Four uprights hold the frame that a robot arm stands on. Each stands between two steel pieces and goes through the coating oven with the frame.

- Below: a flat foot plate, 100 x 52 mm.
- Above: the closed side of a 40 mm square rail, whose long edges are rounded to a 4 mm radius. The two faces are 317.9 mm apart.
- Vertical load, worst post: 1.6 kN.
- Sideways load at the top when the arm's base joint brakes or starts at its peak of 484 N·m: 330 N.
- It works in a clean room: no gap may stay open at either end, where dirt would sit.

Quantity: 600 a year.

Sideways load governs, not weight. Taken as a post fixed only at its foot, 330 N at 318 mm gives 105 N·m. A 40 x 40 x 3 mm S235 tube has a section modulus of about 4,860 mm³, so it sees 22 MPa; the 1.6 kN adds under 4. A thinner tube would carry that, but 40 mm matches the rail above face to face, and a 3 mm wall is easy to weld all round.

The tube is sawn square to 317.9 mm, with no end machining. Two of its walls then stand under the rail's rounded edges and don't touch it: the gap grows from 0.1 mm at the wall's inner face to 4 mm at its outer face. The weld must fill both grooves flush from end to end, or dirt will sit there.

Both ends are welded shut, so air trapped inside would blow through the last of the weld and swell again in the coating oven. One 5.5 mm vent hole in a side wall, 30 mm above the foot, lets it out. The hole is the only thing drilled, and the same post fits all four corners.

CAD program (CadQuery, mm):

```python
"""Post."""

import cadquery as cq

SHELL_Z = 232
DECK_Z = 628
PLATE = 9.53
DECK_UNDER = DECK_Z - PLATE
TUBE = 40
TUBE_WALL = 3
ARM_PLATE_T = 19.05
FRAME_TOP = DECK_UNDER - ARM_PLATE_T

POST_L = FRAME_TOP - TUBE - SHELL_Z - PLATE


def square_bar(width, radius):
    return cq.Workplane("XY").rect(width, width).extrude(POST_L).edges("|Z").fillet(radius)


post = square_bar(TUBE, TUBE_WALL + 1).cut(square_bar(TUBE - 2 * TUBE_WALL, 1))

vent = cq.Workplane("YZ", origin=(TUBE / 2, 0, 30)).circle(5.5 / 2).extrude(-TUBE_WALL)
post = post.cut(vent)

result = post
```
